Design the silver skin of a blender's base, beside white ABS neighbours. Heights are from its lower edge, in mm. The outside is a cone, radius 39.2 at 0 and 35.9 at 72.5, where the housing's white band begins. From the band a spigot of radius 34.3 hangs 3 down inside.

The front stays open for the housing's U-shaped field: half width 18.5 at its foot, 10.5 up, and 19.2 at the top, with lower corners of radius 11; at the top it flares into the band with a radius of 4.5. The field's rim is 1.15 thick for 1.95 in from its border. Both joints must keep splashes out.

Below, a 1.5 O-ring on a seat of radius 36.65, centred 1.1 up, wants about 20% squeeze although heights vary by 0.3. At the back, 6.2 up, a USB-C plug body of 12.35 x 6.5 must enter; a flap's 3.4 rubber stalk anchors 12 above it. Cells inside reach radius 33.2. We need 1,000,000 yearly.

ABS suits this skin because solvent cement joins it to the housing. It is moulded with a 1.6 mm wall, and the cone's 2.6 degrees serve as draft. Paint gives the silver, masked where cement goes.

Behind the U's edge runs a lip 1.1 mm thick, set 1.25 mm under the skin. The field's 1.15 mm rim lies on it with 0.1 mm for cement, and the outer faces come flush. A 0.15 mm seam shows. At the top, a straight bore 3.1 mm deep takes the spigot with the same 0.1 mm.

The lower edge opens as a cone, from radius 37.5 to 38.2 over 2.6 mm. If the wrap sits 0.3 mm higher or lower, the O-ring's room changes by only 0.08 mm. The port is 14 x 7.2 mm, which leaves the plug 0.8 and 0.35 mm a side, and a slide forms it. A 3 mm hole above it grips the flap's stalk.

The model, in FreeCAD:

```python
"""Wrap."""

import FreeCAD as App
import Part
from FreeCAD import Vector

BASE_H, FOOT_R, TOP_R = 93, 39.2, 35.6
WRAP_Z = 14
BAND_Z = 86.5
WRAP_WALL = 1.6
SEAM = 0.15
FIELD_Z, FIELD_FOOT, FIELD_TOP = 24.5, 18.5, 19.2  # the U: its bottom and half widths
LAP, LAP_DEPTH, LIP_T, BAND_SPIGOT, BOND = 1.8, 1.15, 1.1, 3, 0.1  # the field laps over a lip of the wrap, and is cemented to it
CONE_H = 2.6
CONE_DEPTH = 0.6
BOARD_T = 1.6
BOARD_Z = 17
PORT = (14, 7.2, 2)
PORT_Z, TETHER = BOARD_Z + BOARD_T + 1.6, 12


def base_r(z):
    return FOOT_R + (TOP_R - FOOT_R) * (z - WRAP_Z) / (BASE_H - WRAP_Z)


def profile(points):
    """A face in the XZ plane."""
    corners = [Vector(x, 0, z) for x, z in points]
    return Part.Face(Part.makePolygon(corners + corners[:1]))


def ring(*points):
    """A profile of radii and heights, turned about the axis."""
    return profile(points).revolve(Vector(0, 0, 0), Vector(0, 0, 1), 360)


def edges_along_y(shape):
    return [e for e in shape.Edges if e.BoundBox.YLength > 1]


def field(gap):
    """The U in front, with the sweep of its shoulders."""
    low, high, foot, top = FIELD_Z - WRAP_Z - gap, BAND_Z - WRAP_Z, FIELD_FOOT + gap, FIELD_TOP + gap
    right = [(foot, low), (top, high), (top + 8, high), (top + 8, high + 2)]
    body = profile(right + [(-x, z) for x, z in reversed(right)]).extrude(Vector(0, -2 * FOOT_R, 0))
    bottom = [e for e in edges_along_y(body) if abs(e.CenterOfMass.z - low) < 0.01]
    body = body.makeFillet(11 + gap, bottom)
    shoulders = [
        e
        for e in edges_along_y(body)
        if abs(e.CenterOfMass.z - high) < 0.01 and abs(e.CenterOfMass.x) < top + 1
    ]
    return body.makeFillet(4.5 - gap, shoulders)


top, port, inner = BAND_Z - WRAP_Z, PORT_Z - WRAP_Z, FOOT_R - WRAP_WALL
seat, end = base_r(BAND_Z - BAND_SPIGOT - BOND) - WRAP_WALL, top - BAND_SPIGOT - BOND

# lip behind the U
lip_outer = LAP_DEPTH + BOND
lip_inner = lip_outer + LIP_T
lip = ring(
    (FOOT_R - lip_inner, 0),
    (FOOT_R - lip_outer, 0),
    (base_r(WRAP_Z + end) - lip_outer, end),
    (base_r(WRAP_Z + end) - lip_inner, end),
).common(field(LAP).cut(field(-LAP)))

# charging port
port_cut = Part.makeBox(PORT[0], 2 * FOOT_R, PORT[1], Vector(-PORT[0] / 2, 0, port - PORT[1] / 2))
port_cut = port_cut.makeFillet(PORT[2], edges_along_y(port_cut))
tether_cut = Part.makeCylinder(1.5, 10, Vector(0, FOOT_R - 5, port + TETHER), Vector(0, 1, 0))

wrap = (
    ring(
        (inner + CONE_DEPTH, 0),
        (FOOT_R, 0),
        (base_r(BAND_Z), top),
        (seat + 0.03, top),
        (seat, end),
        (base_r(WRAP_Z + CONE_H) - WRAP_WALL, CONE_H),
    )
    .cut(field(SEAM))
    .fuse(lip)
    .cut(port_cut)
    .cut(tether_cut)
    .removeSplitter()
)

result = wrap
Part.show(result)
```
